- Bottom member of a three-leg transformer core: it carries the flux between the legs. 300 a year.
- Duty: 60 Hz, 3.75 V a turn. The whole core may lose about 160 W.
- Datum, in mm: the yoke's middle and its lower edge.
- Legs: 70 wide and 132 deep, standing at 0 and 165 each side. The window between them begins 70 up. The outer legs end in 45 degree mitres, the centre leg in a 90 degree point 35 long.
- The legs are built in twelve packets of 11, whose joints are shifted 5 to and fro.
- Clamps press on the front and rear faces. Their M10 bolts pass 220 each side of the middle.
- Two pads, 50 wide, bear the core from below at 165 each side.
- It is varnished, then buried in hot resin for good.

The yoke carries the same flux as an outer leg, so it gets the same section, 70 x 132 mm. With about 95% iron that is 88 cm², and 3.75 / (4.44 x 60 x 0.0088) = 1.6 T, below saturation.

I use grain-oriented steel 0.23 mm thick. The thin sheets keep eddy currents low, and the grain runs along the yoke. That steel carries flux badly across its grain, so the ends are mitred at 45 degrees and a V notch, 35 deep, takes the centre leg's point. The flux then turns at the joints.

The strips are sheared and stacked in twelve packets, shifted 5 mm left and right by turns. Each joint is thus bridged by its neighbours over 10 mm, where a straight joint would put an air gap across the whole stack.

There are no holes. Even the shifted packets end 205 from the middle, so the clamp bolts pass outside and take no iron away. The cut edges are painted against rust, except at the joints.

The part in CadQuery (millimetres):

```python
"""Yoke. y = 0 is its outer edge; the notch takes the centre leg's point."""

import cadquery as cq

LEG_W = 70
STACK = 132
LEG_PITCH = 165
JOINT_LAP, PACKETS = 10, 12
CORE_L = 2 * LEG_PITCH + LEG_W


def lamination_stack(outline):
    """Sheared strips with mitred ends, stacked along z. The packets are shifted to and fro, so that each bridges the joints of its neighbours."""
    stack = cq.Workplane("XY")
    for k in range(PACKETS):
        packet = (
            cq.Workplane("XY")
            .workplane(offset=STACK * (k / PACKETS - 0.5))
            .polyline(outline((-1) ** k * JOINT_LAP / 2))
            .close()
            .extrude(STACK / PACKETS)
        )
        stack = packet if k == 0 else stack.union(packet)
    return stack


end, half = CORE_L / 2, LEG_W / 2
strip = [(-end, 0), (end, 0), (end - LEG_W, LEG_W), (half, LEG_W), (0, half), (-half, LEG_W), (LEG_W - end, LEG_W)]

result = lamination_stack(lambda shift: [(x + shift, y) for x, y in strip])
```
